This ring makes the metal seal between an ultra-high vacuum chamber and its CF160 gate valve: it bites a 2 mm copper gasket with an ISO 3669 edge on 166.1 mm, its tip 0.65 mm below the flange face, under an estimated 350 N per mm. It lies in a bolt flange with a 171.4 mm bore whose floor is 14 mm below that face and has a 158.2 mm hole, through which the chamber's tube, 158 mm outside and 153 mm inside, rises to 9.5 mm below the face and must be joined vacuum-tight. The maker turns 50 a year on lathes without face-grooving tools.

A copper gasket needs a hard, clean edge that also welds to the chamber, so the ring is turned from 304L. The outer flank falls at 20° from the tip and runs out at the rim, about 1.6 mm below the face. With no wall beside it, a single-point tool reaches both flanks in one chucking.

The outside is 171.3 mm, 0.1 mm under its seat, with a 0.3 mm chamfer at the back to lead it in. The flat back rests on the flange's floor, so the gasket's thrust passes straight down and not through the weld.

A socket in the back, 158.2 mm wide and 4.5 mm deep, takes the tube. The bore is 155 mm: the tube bottoms there with the outer 1.5 mm of its wall, while the inner 1 mm of its end stays in view for a weld on the vacuum side.

CAD program (CadQuery, mm):

```python
"""Main knife insert."""

from math import radians, tan

import cadquery as cq

TURNED_PLAY = 0.2  # round a turned piece
INSERT_PLAY = 0.1  # round a knife insert
BODY_D = 159
SKIM = 0.5  # the body's end is turned true for the main flange's socket
SPIGOT_D = BODY_D - 2 * SKIM
SMALL_EDGE = 0.3  # lead-in for the knife insert

# CF160
THICK = 22
RECESS = 171.4
KNIFE = 166.1
BORE = 155
SEAT = 14
SOCKET = 12.5

KNIFE_DEPTH = 0.65
FLOOR_DEPTH = 1.2
KNIFE_FLANK = 20  # outer flank, degrees from the face
KNIFE_BACK = 20  # inner flank, degrees from the axis


def knife_section():
    """Points (r, z) of an insert's face: the bore, the knife's foot, its tip, and the rim."""
    tip, rim = KNIFE / 2, (RECESS - INSERT_PLAY) / 2
    return [
        (BORE / 2, -FLOOR_DEPTH),
        (tip - (FLOOR_DEPTH - KNIFE_DEPTH) * tan(radians(KNIFE_BACK)), -FLOOR_DEPTH),
        (tip, -KNIFE_DEPTH),
        (rim, -KNIFE_DEPTH - (rim - tip) * tan(radians(KNIFE_FLANK))),
    ]


bore, foot, tip, rim = knife_section()
ring = (
    cq.Workplane("XZ")
    .polyline([bore, foot, tip, rim, (rim[0], -SEAT), (bore[0], -SEAT)])
    .close()
    .revolve(360, (0, 0, 0), (0, 1, 0))
    .faces("<Z")
    .edges(cq.selectors.RadiusNthSelector(-1))
    .chamfer(SMALL_EDGE)
)
socket = (
    cq.Workplane("XY", origin=(0, 0, -THICK))
    .circle((SPIGOT_D + TURNED_PLAY) / 2)
    .extrude(SOCKET)
)

result = ring.cut(socket)
```
